This upright spindle turns a robot vacuum's side brush at 170 rpm, with 3 N of side load and 0.24 N m at stall. Heights are from the lower face of its lower bearing, a plain 6.1 mm bore up to 7 mm: a gear with a 4.55 mm square bore, its corners rounded 1 mm, sits from 7.2 to 11.2 mm, another gear's teeth pass 2.7 mm from the axis between 11.6 and 14.6 mm, and the upper bearing is a 4.55 mm round bore from 15 to 19.8 mm, above which a 6 mm washer and a 2.2 x 9.5 mm screw must stop the spindle being pulled out. Below, the brush hub seats at −1.8 mm, with a 5.8 mm square socket 6.4 mm deep and four snap hooks, which stand at a radius of 11.9 mm and reach in to 11.35 mm, their catching edge 0.15 mm below the bearing face; 200,000 spindles are made a year.

Acetal runs well in plain greased bores, so the spindle needs no bushes, and one moulding carries every feature.

The diameters step down upward, so that gear, cover and washer go on from above: 6 mm in the lower bearing, a 4.6 mm square for the gear's press fit, then a 4.5 mm journal. That journal leaves 0.4 mm to the passing gear. The weakest section is at the square. Taken as 4.5 mm round, it sees 16 x 240 / (π x 4.5³) = 13 MPa at stall, which acetal stands.

At the bottom, a disc of 11.8 mm radius and 1.6 mm thickness gives the brush's hooks an edge to catch. It also takes the brush's upward push against the bearing face. Below it, a 5.6 mm square drives the hub. A 2.8 mm bore from below keeps the walls round it near the disc's thickness, so they cool evenly. The 3.6 mm between this bore and the screw's hole stay solid, at least 4.6 mm thick, and cool last. Sink there would loosen the gear's press fit, so the square must be measured on the first mouldings. The top ends 0.4 mm above its bearing, so the washer runs clear until someone pulls the brush.

The part in FreeCAD (millimetres):

```python
"""Brush spindle, upright. The lower face of its lower bearing, from which the brief counts heights, is at z = 21."""

import math
import FreeCAD as App
import Part
from FreeCAD import Vector

DRAFT, RIB_DRAFT, PIN_DRAFT = 1, 0.5, 0.7
SMALL_PILOT = 1.75
SCREW_L = 9.5
SKIN = 1.8
GEAR_Z = 28.2
GEAR_W = 4
HUB_Z = 10
SPINDLE_D, SPINDLE_SQUARE, JOURNAL_D, DRIVE_SQUARE, DISC_R, DISC_Z, DISC_T = 6, 4.6, 4.5, 5.6, 11.8, 19.2, 1.6
CHAMBER_TOP = 39
SPINDLE_TOP = CHAMBER_TOP + SKIN + 0.4


def square(w, r, z):
    """A wire round a square of width w at height z, with corners of radius r."""
    a, b = w / 2, w / 2 - r
    m = b + r * math.sqrt(0.5)
    edges = []
    for c, s in ((1, 0), (0, 1), (-1, 0), (0, -1)):
        p1, p2, p3, p4 = [Vector(c * x - s * y, s * x + c * y, z) for x, y in ((a, -b), (a, b), (m, m), (b, a))]
        edges += [Part.LineSegment(p1, p2).toShape(), Part.Arc(p2, p3, p4).toShape()]
    return Part.Wire(edges)


def lean(height, draft=DRAFT):
    return height * math.tan(math.radians(draft))


def cored(d, z0, z1, draft=DRAFT):
    """A round hole that opens at z0 and narrows up to z1."""
    return Part.makeCone(d / 2, d / 2 - lean(z1 - z0, draft), z1 - z0, Vector(0, 0, z0))


def pilot(d, top, bottom, draft=0):
    """A cored hole with a lead-in; a drafted one has its size 4 mm in."""
    way, r = 0.35, d / 2 + lean(4, draft)
    hole = Part.makeCone(r - lean(top - bottom, draft), r, top - way - bottom, Vector(0, 0, bottom))
    lead_in = Part.makeCone(r, r + 0.35, way, Vector(0, 0, top - way))
    return hole.fuse(lead_in)


disc_edge = Part.makeCone(DISC_R - 0.5, DISC_R, 0.6, Vector(0, 0, DISC_Z))
disc = Part.makeCylinder(DISC_R, DISC_T - 0.6, Vector(0, 0, DISC_Z + 0.6))
shaft = Part.makeCone(SPINDLE_D / 2, SPINDLE_D / 2 - 0.1, GEAR_Z - DISC_Z - DISC_T, Vector(0, 0, DISC_Z + DISC_T))
gear_seat = Part.Face(square(SPINDLE_SQUARE, 1, GEAR_Z)).extrude(Vector(0, 0, GEAR_W))
journal = Part.makeCone(JOURNAL_D / 2, JOURNAL_D / 2 - 0.1, SPINDLE_TOP - GEAR_Z - GEAR_W, Vector(0, 0, GEAR_Z + GEAR_W))

drive_lean = lean(DISC_Z - HUB_Z - 4, RIB_DRAFT)
drive = Part.makeLoft([
    square(DRIVE_SQUARE - 2 * drive_lean, 0.6 - drive_lean, HUB_Z + 4),
    square(DRIVE_SQUARE, 0.6, DISC_Z),
], True, True)

spindle = disc_edge.multiFuse([disc, shaft, gear_seat, journal, drive]).removeSplitter()
spindle = spindle.cut(pilot(SMALL_PILOT, SPINDLE_TOP, SPINDLE_TOP - SCREW_L - 0.4, PIN_DRAFT))
spindle = spindle.cut(cored(2.8, HUB_Z + 4, GEAR_Z - 0.5))

result = spindle.removeSplitter()
Part.show(result)
```
